We need a closure for the lower end of a tripod's centre tube that also acts as an end stop. The tube is 28 mm outside and 25 mm inside. Measured up from its end, it has a groove 0.5 mm deep from 0.8 to 2.8 mm.

A slider runs on the tube. Its flat underside, 29 to 33.6 mm in diameter, must stop 7.3 mm above the tube's end, and it presses down there with up to 27 N.

When the tripod is folded, three channel-shaped struts lie along the tube, 120° apart. Each has two edges, in a plane 16.5 mm from the tube's axis, with 18.4 mm clear between them. These edges should come to rest on your part. It must go on by hand without tools. Site dirt and damp; 30,000 a year.

The slider's 27 N tries to push the ring off the tube, so the snap carries the load. Six fingers share it, 4.5 N each.

They hang from the ring's top with their free ends down. Each has a step with a square lower face that catches 0.48 mm deep in the groove, and a ramp above it that lets the tube in. A finger about 1.1 mm thick bends over 4.9 mm. It curves round the tube, which puts its inner corners about 1.15 mm from the neutral axis, so the strain there is up to 3 × 1.15 × 0.48 / 4.9² = 6.9%; the ring's 1.3 mm top gives a little too, which lowers it. Polypropylene, which yields at about 8 to 10%, takes that once at assembly; a glass-filled nylon would be likely to crack.

The tube stands on a 1.2 mm floor, which puts the top of the 8.5 mm ring at the required 7.3 mm. Six ribs tie floor, wall and top together between the fingers.

The inner corners of the strut edges lie √(16.5² + 9.2²) = 18.9 mm from the axis, hence the 37.8 mm outside diameter. The pockets open downward, so the ring moulds without side cores.

The model, in CadQuery:

```python
"""End ring. Caps the centre tube and stops the slider. Six fingers snap into the tube's groove.
z = 0 at its underside, 1.2 mm below the tube's end."""

import math

import cadquery as cq

DRAFT = 0.6
CENTRE_D = 28
END_D = 37.8
END_H = 8.5
END_FLOOR, BEAD_AT, BEAD_W, BEAD_DEEP = 1.2, 0.8, 2, 0.5


def turned(*points):
    """A body of revolution from (radius, height) corners."""
    return cq.Workplane("XZ").polyline(points).close().revolve(360, (0, 0, 0), (0, 1, 0))


def finger_room():  # six pockets in the end ring, parted by ribs
    height = END_H - 1.3
    lean = height * math.tan(math.radians(DRAFT))
    outer, inner = END_D / 2 - 1.5, CENTRE_D / 2 - 1
    ribs = cq.Workplane("XY").polarArray(CENTRE_D / 2, 0, 360, 6).rect(12, 1.2).extrude(END_H, taper=-DRAFT)
    return turned((inner, 0), (outer, 0), (outer - lean, height), (inner + lean, height)).cut(ribs)


inside, crest, out, bead = CENTRE_D / 2 + 0.05, CENTRE_D / 2 - BEAD_DEEP + 0.02, END_D / 2, END_FLOOR + BEAD_AT
slits = cq.Workplane("XY").polarArray(inside + 0.5, 0, 360, 6).rect(4, 4.5).extrude(END_H, taper=DRAFT)
fingers = turned(
    (inside, END_FLOOR), (inside + 1, END_FLOOR), (inside + 1.15, END_H - 1), (inside + 0.05, END_H - 1), (inside, bead + BEAD_W),
    (crest, bead + 0.6), (crest, bead + 0.05), (inside, bead),
).cut(slits)

result = (
    turned((0, 0), (out, 0), (out - 0.1, END_H), (inside + 0.14, END_H), (inside + 0.06, END_FLOOR), (0, END_FLOOR))
    .faces(">Z").edges(cq.selectors.RadiusNthSelector(-1)).fillet(0.8)
    .cut(finger_room())
    .union(fingers)
)
```
